In a paste filler, an air cylinder lies beside the dosing cylinder. This part joins their rods so that they move together, 205 mm each way.

Positions are from the piston rod's axis, towards the drive and up; depths are from the front face.

| Neighbour | Across, up (mm) | Interface |
|---|---|---|
| Piston rod | 0, 0 | M8 end, 12.7 mm shoulder on the front face |
| Guide bush | 46, 0 | 16.04 mm outside, 36 mm long, pressed in |
| Drive rod | 86, 0 | M16 × 1.5 stud, 21 mm past the front face; 32 mm collar; nut 24 mm across flats, 8 mm thick |
| Adjusting screw | 46, −29 | 16 mm, must pass freely |
| Striker | −5, −25 | M6 screw from below, 18 mm deep |

Guard walls stand at −28 and +115 across, its top at +33 up. Load: 990 N on each rod, opposed. Quantity: 300 a year.

The two rods pull 86 mm apart, so this is a short beam carrying up to 990 × 86 = 85 Nm. Aluminium 6061 keeps the moving mass low. It is milled from bar, with the three rod bores cut in one set-up so that they stay parallel, then anodised.

The block is 126 × 45 mm and 37 mm thick, which houses the whole 36 mm guide bush. The short drive stud sets the other depth: a 35 mm counterbore, 25 mm deep, leaves a 12 mm floor, and 12 + 8 mm of nut fit on 21 mm of stud. It also makes room for a socket on the nut. This is the weakest section, with about 2,870 mm³, so it sees 30 MPa even if the guide takes no load.

A round notch of 12 mm radius in the underside clears the adjusting screw by 4 mm. The piston rod passes through an 8.5 mm hole, and the striker's M6 thread is 12 mm deep.

CAD program (CadQuery, mm):

```python
"""Yoke, with its front face at z = 0; x runs towards the drive and y up, and the piston rod's axis is at x = 92, y = 75."""

import cadquery as cq

PITCH = {3: 0.5, 4: 0.7, 5: 0.8, 6: 1, 8: 1.25}
CLEAR = {3: 3.4, 4: 4.5, 5: 5.5, 6: 6.6, 8: 9, 16: 16.5}
SINK = {4: (8, 4), 5: (9.5, 5), 6: (11, 6.5), 16: (35, 25)}  # counterbores: diameter, depth
AXIS_Y, AXIS_H = 92, 75  # piston rod's axis: x, y
SCREW_Y, DRIVE_Y, GUIDE_STEP = 138, 178, 29
SCREW_H = AXIS_H - GUIDE_STEP
GUIDES = [(SCREW_Y, SCREW_H + s * GUIDE_STEP) for s in (1, -1)]
YOKE_T = 37
YOKE_SPAN = (72, 198)
YOKE_H = (50, 95)
YOKE_BUSH = 16
STRIKER_Y = 87
STRIKER_SCREW = 18
ROD_HOLE = 8.5
LEAD_D = 16

top = cq.Workplane("XY", origin=(0, 0, YOKE_T))
striker = cq.Workplane("XZ", origin=(STRIKER_Y, YOKE_H[0], STRIKER_SCREW))

result = (
    cq.Workplane("XY", origin=(YOKE_SPAN[0], YOKE_H[0], 0))
    .box(YOKE_SPAN[1] - YOKE_SPAN[0], YOKE_H[1] - YOKE_H[0], YOKE_T, centered=False)
    .edges("|Z")
    .chamfer(1)
    .copyWorkplane(top)
    .pushPoints([(SCREW_Y, SCREW_H)])
    .hole(LEAD_D + 8)
    .pushPoints([(AXIS_Y, AXIS_H)])
    .hole(ROD_HOLE)
    .pushPoints(GUIDES[:1])
    .hole(YOKE_BUSH)
    .pushPoints([(DRIVE_Y, AXIS_H)])
    .cboreHole(CLEAR[16], *SINK[16])
    .copyWorkplane(striker)
    .pushPoints([(0, 0)])
    .hole(6, 12)
    .pushPoints([(0, 0)])
    .hole(6 - PITCH[6], 12 + 1.6 * PITCH[6])
)
```
